- Keeps an actuator's eye in the middle of a fork, one spacer on each side of the eye.
- Datum: the middle of the fork, on the pin's axis.
- Fork: two painted steel bars, 27.4 apart, with rounded ends of 11 radius round the pin.
- Eye: the end of a 20 mm round steel rod, with two flats 18 apart and a 10.1 hole.
- Pin: a steel sleeve, 10 outside, clamped between the bars.
- The eye swings a few degrees on the sleeve as the lift moves, and must stay free.
- Side thrust: up to 40 N when the machine is shaken.
- Mud and rain; nobody will grease it.
- Two per actuator, two actuators, 30 machines: 120 a year.

Without grease, and rubbing on steel and paint, a plastic ring is better than a metal washer. Acetal slides dry, takes up little water and turns cleanly from rod.

The length follows from the gap: (27.4 − 18) / 2 = 4.7 mm, less 0.15 mm, so 4.55 mm. Two spacers leave 0.3 mm of play in all, enough for the eye to swing without being pinched when the bolt is tight. The 10.2 mm bore slips over the sleeve.

The outside is free, and 16 mm keeps the ring inside the bars' rounded ends. Its face is then about 95 mm² between the chamfers, so 40 N presses on the bar with only 0.4 MPa. The eye's flats are 8.7 mm wide and bear on about 44 mm² of the ring, with 0.9 MPa, which acetal stands as well. Small chamfers on the ends keep burrs off the rubbing faces.

CAD program (OpenSCAD, mm):

```openscad
// Ear spacer. The pin's axis is z; z = 0 is the face toward the eye, 9.15 from the fork's middle.

$fn = 96;

EYE_W = 18;
EYE_HOLE = 10.1;
TUBE_W = 25;
LINK_GAP = TUBE_W + 2.4;  // this fork's gap: its bars also straddle a tube of that width, with two bush flanges and play

// Two of these centre an actuator's eye in a fork of that gap.
module spacer(gap, d, edge = 0.3) {
    length = (gap - EYE_W) / 2 - 0.15;
    outside = d / 2;
    inside = (EYE_HOLE + 0.1) / 2;

    rotate_extrude()
        polygon([
            [inside + edge, 0],
            [outside - edge, 0],
            [outside, edge],
            [outside, length - edge],
            [outside - edge, length],
            [inside + edge, length],
            [inside, length - edge],
            [inside, edge]
        ]);
}

spacer(LINK_GAP, 16);
```
